- The moving valve of a hand-set pressure regulator. Oil lifts it against a spring and escapes; the spring's force sets the pressure, from 3 to 80 bar at full flow.
- Datum: the seat's sharp upper edge; z up along the axis.
- Seat: hardened steel with a 5 mm hole.
- Guide: a 14 mm bore in iron, starting at the seat's edge.
- Outlet: a 6 mm hole in the wall of that bore, its middle at z = 4 mm. It must stay open enough for the flow.
- Spring: 13 mm outside, 9 mm inside. It stands at z = 9 mm when the valve is shut, and pushes with up to 153 N.
- The space round the spring is full of oil and has no outlet of its own.
- Flow up to 3.4 L/min of mineral oil; lift may reach 1 mm.
- 1,200 a year.

What matters here is a cone that shuts on a 5 mm edge, stays in line with it and moves without chatter.

The nose is a 90° cone. At 3 bar, oil leaves the seat at about 18 m/s, so 57 cm³/s needs 3.1 mm² of gap, which a lift of 0.28 mm gives. At higher pressure the lift is smaller.

A 7 mm neck joins the cone to the 13.9 mm guide, which starts at z = 5 mm. That leaves 20 mm² of the outlet uncovered, as much as the seat's own hole. The guide is 4 mm long, and the spring stands on its back. A 7.8 mm spigot, 5 mm long, centres the spring.

One flat on the guide, 0.75 mm deep, lets oil in and out of the spring's space. Without it only the 0.05 mm gap round the guide would do so. The flat is small, so it also damps the movement.

The poppet is turned from 100Cr6 and hardened through, because the cone strikes a hard edge. Cone and guide are then ground in one holding, which keeps them concentric. Radii of 0.8 mm ease both steps.

CAD program (CadQuery, mm):

```python
"""Regulator poppet. A 90 degree cone, which passes the pump's flow at a lift of 0.3 or less; z = 0 is the seat's edge."""

import math
import cadquery as cq

REG_SEAT_Z = 31
REG_BORE = 14
REG_ORIFICE = 5
REG_SPIGOT_R = 3.9
POPPET_FILLET = 0.8
REG_SPRING_Z = 40


def spigot(r, shoulder, end, edge=0.5):
    """(r, z) of a plain round from its shoulder to its chamfered end."""
    return [(r, shoulder), (r, end - math.copysign(edge, end - shoulder)), (r - edge, end), (0, end)]


REG_CONE = [(REG_ORIFICE / 2 + z, z) for z in (-1.5, 1)]
REG_GUIDE = [(REG_BORE / 2 - 0.05, z) for z in (5, REG_SPRING_Z - REG_SEAT_Z)]
REG_FLAT, REG_TAIL = 6.2, REG_GUIDE[1][1] + 5
REG_ROOTS = [(REG_CONE[1][0], REG_GUIDE[0][1]), (REG_SPIGOT_R, REG_GUIDE[1][1])]
REG_POPPET = [(0, REG_CONE[0][1]), *REG_CONE, REG_ROOTS[0], *REG_GUIDE, *spigot(*REG_ROOTS[1], REG_TAIL)]

(r, low), (_, top) = REG_GUIDE
part = (
    cq.Workplane("XZ")
    .polyline(REG_POPPET)
    .close()
    .revolve(360, (0, 0, 0), (0, 1, 0))
    .edges("%CIRCLE")
    .filter(lambda e: (round(e.radius(), 4), round(e.Center().z, 4)) in REG_ROOTS)
    .fillet(POPPET_FILLET)
)

# the flat vents and damps the spring room
flat = (
    cq.Workplane("XY", origin=(REG_FLAT, 0, low))
    .box(r + 1 - REG_FLAT, 2 * r, top - low, centered=(False, True, False))
)

result = part.cut(flat)
```
